Right half of a dancing toy's gearbox, 200,000 a year. Seam x = 0, right negative; y negative forward; z from the floor.

A leg runs against the outer face at x −20. Inside: 2 mm shafts, 35 long, at y 0, z 75.5 and 88; two 6 mm journals at y ±10.95, z 69.5, with 20.7 mm wheels, timed by a 2 mm pin 6 mm below each axis; a motor 20 × 15 × 25 at z 98, back end at x −18.5, with a 10 × 2 mm boss and tags at y ±7.2. Journals carry up to 17 N at 90 rpm.

The right arm's bore, at z 100, is 9 mm to x −26.4, then 6 mm; it needs support until the body closes. The body has cradles of 12.55 mm radius about the journals and two ribs 3.4 mm apart ahead of them, astride the seam. The left half's 2.3 × 8 screws have their heads at x 2.4 and pass recesses in its seam face, 4 mm wide and 0.9 deep, at (y, z) 6, 54.2; −14.6, 84.8; 0, 110.

Every shaft runs along x, so a half-box split at x = 0 moulds all the bearings in one pull and keeps their spacing in one tool. ABS is enough for the load: 17 N on a 6 × 3 mm journal is 0.9 MPa. Walls are 1.5 mm.

The 2 mm shafts run in blind 2.15 mm holes and the journals in 6.2 mm holes through 9 mm bosses. Two small holes take the tips of the timing pins, which come in from the open side, for the leg and its cams already cover the holes outside. Shelves guide the motor in, a squared seat takes its end, and a slot lets its tags out.

A bridge over the motor's boss carries a stepped stub, 8.7 then 5.7 mm thick, that holds the arm during assembly. The round ends suit the body's cradle, and a 1.5 mm half-fin goes between its ribs to fix the box sideways. Three lugs have 1.85 mm pilots, in 3.9 × 0.8 mm spigots that set the halves to each other. The gate is on the fin's free end, where nothing bears.

The part in CadQuery (millimetres):

```python
"""Gearbox right, drawn with X, Y and Z along the brief's y, z and x."""

import math
import cadquery as cq

LEFT, RIGHT = 1, -1
WALL, RIB, PLAY = 1.6, 1.2, 0.1
DRAFT = 1
DEEP_DRAFT = 0.6
PILOT_D = 1.85
CLEAR_D = 2.5
BOSS_D = 4.6
LEAD_IN = 0.3
CORNER_R, ROOT_R = WALL / 2, WALL / 4  # inside corners: between walls, and at the roots of ribs and bosses
FIN_REACH = 3.5
FIN_HEIGHT = 8
END_PLAY = 0.4
MODULE = 0.5
PINION_TEETH, FIRST_TEETH, WHEEL_TEETH = 10, 30, 40
FIRST_SPAN, WHEEL_SPAN = (MODULE * (PINION_TEETH + teeth) / 2 for teeth in (FIRST_TEETH, WHEEL_TEETH))
CAM_Z, CAM_SPREAD = 69.5, 28.8  # at this angle below the clutch shaft both cam wheels mesh in the same phase
CAM_Y = WHEEL_SPAN * math.cos(math.radians(CAM_SPREAD))
CLUTCH_Z = CAM_Z + WHEEL_SPAN * math.sin(math.radians(CAM_SPREAD))
FIRST_Z = CLUTCH_Z + WHEEL_SPAN
MOTOR_Z = FIRST_Z + FIRST_SPAN
BOX_HALF, BOX_WALL, BOX_ROOM_R, BOX_BEARING, BOX_DRAFT = 20, 1.5, 10.9, 15, 0.8
BOX_IN, BOX_R = BOX_HALF - BOX_WALL, BOX_ROOM_R + BOX_WALL
MOTOR_CAN = (20, 15, 25)
MOTOR_TAIL = (10, 2)
MOTOR_TAG_Y = 7.2
BOX_SCREWS = ((6, CAM_Z - BOX_R - 2.9), (-14.6, CAM_Z + BOX_R + 2.9), (0, MOTOR_Z + 12))
SHAFT_LENGTH = 35
RUN_D = 2.15
SHAFT_END_PLAY = {RIGHT: 0.2, LEFT: 0.6}
TIMING_R = 6
CAM_JOURNAL_D = 6
CAM_FIT = 0.2
SHOULDER_Z = 100
SHOULDER_X = 30.2
TRUNNION_BORE = 6
JOURNAL_BORE = 9
STUB_PLAY = 0.3
STUB_SLOT = 2.4
LEVER_X = 23.9
LEVER_THICK = 2.5


def lean(length, angle=DRAFT):
    return abs(length) * math.tan(math.radians(angle))


def peg(at, z0, z1, d, draft=0.0):
    """A round along Z, d across at z0, that widens toward z1 by its draft."""
    start, way, length = cq.Vector(at[0], at[1], z0), cq.Vector(0, 0, math.copysign(1, z1 - z0)), abs(z1 - z0)
    if draft:
        return cq.Solid.makeCone(d / 2, d / 2 + lean(length, draft), length, start, way)
    return cq.Solid.makeCylinder(d / 2, length, start, way)


def mouth(at, z, way, d):
    """The lead-in chamfer of a hole that starts at z and runs along way."""
    return peg(at, z + way * LEAD_IN, z - way * LEAD_IN, d, 45)


def pad(at, size, z0, z1, radius=0.0, draft=DRAFT):
    """A rectangle of that size at z0, that widens toward z1 by its draft."""
    wires = []
    for z, g in ((z0, 0), (z1, lean(z1 - z0, draft))):
        wire = cq.Workplane("XY", origin=(at[0], at[1], z)).rect(size[0] + 2 * g, size[1] + 2 * g).val()
        wires.append(wire.fillet2D(radius + g, wire.Vertices()) if radius else wire)
    return cq.Solid.makeLoft(wires, True)


def end_face(hand):
    return ">Z" if hand > 0 else "<Z"


def gearbox_outline(z, grow):
    """The wall's inner line round the cam wheels and the motor, moved outward by grow."""
    top = MOTOR_Z + MOTOR_CAN[1] / 2 + 0.05
    room, side, corner = BOX_ROOM_R + grow, (MOTOR_CAN[0] + PLAY) / 2 + grow, 3 + grow
    # the round between the cam wheel's room and the motor's side
    neck = CORNER_R + BOX_WALL - grow
    dy = side + neck - CAM_Y
    dz = math.sqrt((room + neck) ** 2 - dy**2)
    share = room / (room + neck)
    touch_y, touch_z = CAM_Y + dy * share, CAM_Z + dz * share
    return (
        cq.Workplane("XY", origin=(0, 0, z))
        .moveTo(-CAM_Y, CAM_Z - room)
        .lineTo(CAM_Y, CAM_Z - room)
        .threePointArc((CAM_Y + room, CAM_Z), (touch_y, touch_z))
        .tangentArcPoint((side, CAM_Z + dz), relative=False)
        .lineTo(side, top + grow - corner)
        .tangentArcPoint((side - corner, top + grow), relative=False)
        .lineTo(corner - side, top + grow)
        .tangentArcPoint((-side, top + grow - corner), relative=False)
        .lineTo(-side, CAM_Z + dz)
        .tangentArcPoint((-touch_y, touch_z), relative=False)
        .threePointArc((-CAM_Y - room, CAM_Z), (-CAM_Y, CAM_Z - room))
        .close()
        .val()
    )


def gearbox_form(hand, grow, past=0.0):
    floor = BOX_IN + grow
    form = cq.Solid.makeLoft([gearbox_outline(-hand * past, grow + lean(floor, BOX_DRAFT)), gearbox_outline(hand * floor, grow)], True)
    return cq.Workplane(obj=form).faces(end_face(hand)).edges().fillet(CORNER_R + grow)


def shoulder_stub(hand, root):
    """The stub that carries an arm until the body closes; its slot is for a lead in the left arm, and stays empty on the right."""
    step, tip = LEVER_X + LEVER_THICK - END_PLAY, SHOULDER_X + 1.3
    stub = cq.Workplane("XY")
    for start, end, bore in ((root, step, JOURNAL_BORE), (step, tip, TRUNNION_BORE)):
        part = peg((0, SHOULDER_Z), hand * start, hand * end, bore - STUB_PLAY, -DEEP_DRAFT)
        stub = stub.union(part) if start > root else cq.Workplane(obj=part)
        stub = stub.faces(end_face(hand)).edges().chamfer(0.5)
    return stub.cut(pad((JOURNAL_BORE / 2 - STUB_SLOT / 2, SHOULDER_Z), (JOURNAL_BORE, STUB_SLOT), hand * root, hand * (tip + 1), 1, DEEP_DRAFT))


def gearbox_half(hand, lug_length):
    size = BOSS_D + 1.2
    (y0, z0), (y1, z1), (y2, z2) = BOX_SCREWS
    lugs = [((y0, z0 + 2), (size, size + 4)), ((y1 + 2, z1 - 2), (size + 4, size + 4)), ((y2, z2 - 2), (size, size + 4))]
    half = gearbox_form(hand, BOX_WALL)
    for at, sides in lugs:
        half = half.union(pad(at, sides, 0, hand * lug_length, size / 2 - PLAY, -DRAFT))
    half = half.union(pad((-CAM_Y - BOX_R, CAM_Z), (2 * FIN_REACH, FIN_HEIGHT), 0, hand * BOX_WALL, 1, 0))
    half = half.cut(gearbox_form(hand, 0, 0.3))
    for z in (CLUTCH_Z, FIRST_Z):
        half = (
            half.union(peg((0, z), hand * BOX_BEARING, hand * BOX_HALF, BOSS_D, DRAFT))
            .edges(cq.selectors.NearestToPointSelector((0, z, hand * BOX_IN)))
            .fillet(ROOT_R)
            .cut(peg((0, z), hand * (BOX_BEARING - 1), hand * (SHAFT_LENGTH / 2 + SHAFT_END_PLAY[hand]), RUN_D))
            .cut(mouth((0, z), hand * BOX_BEARING, hand, RUN_D))
        )
    for y in (-CAM_Y, CAM_Y):
        half = (
            half.union(peg((y, CAM_Z), hand * (BOX_HALF - 3), hand * BOX_HALF, CAM_JOURNAL_D + 3))
            .edges(cq.selectors.NearestToPointSelector((y, CAM_Z, hand * BOX_IN)))
            .fillet(ROOT_R)
            .cut(peg((y, CAM_Z), hand * BOX_BEARING, hand * BOX_HALF, CAM_JOURNAL_D + CAM_FIT))
            .cut(mouth((y, CAM_Z), hand * BOX_HALF, -hand, CAM_JOURNAL_D + CAM_FIT))
        )
    return half


def motor_tail_pocket():
    return peg((0, MOTOR_Z), 1 - BOX_IN, -BOX_IN - MOTOR_TAIL[1] - PLAY, MOTOR_TAIL[0] + PLAY)


shelf, bridge = MOTOR_Z - MOTOR_CAN[1] / 2 - 0.25 - RIB / 2, BOX_IN + MOTOR_TAIL[1] + PLAY + RIB


def at_shelf_root(edge):
    """Whether the edge lies where a shelf meets the wall or the floor."""
    c = edge.Center()
    return abs(c.y - shelf) < RIB and 3 < abs(c.x) < 11 and (abs(c.x) > 9.5 or c.z < 1 - BOX_IN)


half = gearbox_half(RIGHT, 7)
for y in (-7.4, 7.4):  # the motor slides in on these
    half = half.union(pad((y, shelf), (6.6, RIB), -0.5, -BOX_IN - 0.5, draft=DEEP_DRAFT))
half = half.edges().filter(at_shelf_root).fillet(BOX_WALL / 3)

for at in BOX_SCREWS:
    half = half.union(peg(at, 0, 0.8, CLEAR_D + 1.4))
for at in BOX_SCREWS:
    half = half.cut(peg(at, 0.9, 0.8 - 9, PILOT_D, -DEEP_DRAFT)).cut(mouth(at, 0.8, -1, PILOT_D))

# a bridge over the motor's tail
half = half.union(pad((0, MOTOR_Z + 0.2), (JOURNAL_BORE, MOTOR_TAIL[0] + 3.4), -bridge, -BOX_HALF + 0.5, 2))
half = half.union(shoulder_stub(RIGHT, bridge)).cut(motor_tail_pocket())

# the can's end lies on the floor, in the round corner
can_floor = cq.Workplane("XY", origin=(0, MOTOR_Z, -BOX_IN))
can_end = (
    can_floor.circle((MOTOR_CAN[0] + PLAY / 2) / 2)
    .extrude(1)
    .intersect(cq.Workplane("XY", origin=(0, MOTOR_Z, -BOX_IN)).rect(2 * MOTOR_CAN[0], MOTOR_CAN[1] + PLAY / 2).extrude(1))
)
half = half.cut(can_end)

tag_slot = cq.Workplane("XY", origin=(0, MOTOR_Z, -BOX_HALF)).slot2D(2 * MOTOR_TAG_Y + 3, 3).extrude(BOX_WALL)
timing_holes = (  # two setting pins time the cam wheels while the clutch goes in
    cq.Workplane("XY", origin=(0, 0, -BOX_HALF))
    .pushPoints([(y, CAM_Z - TIMING_R) for y in (-CAM_Y, CAM_Y)])
    .circle(RUN_D / 2)
    .extrude(BOX_WALL)
)
half = half.cut(tag_slot).cut(timing_holes)

result = half
```
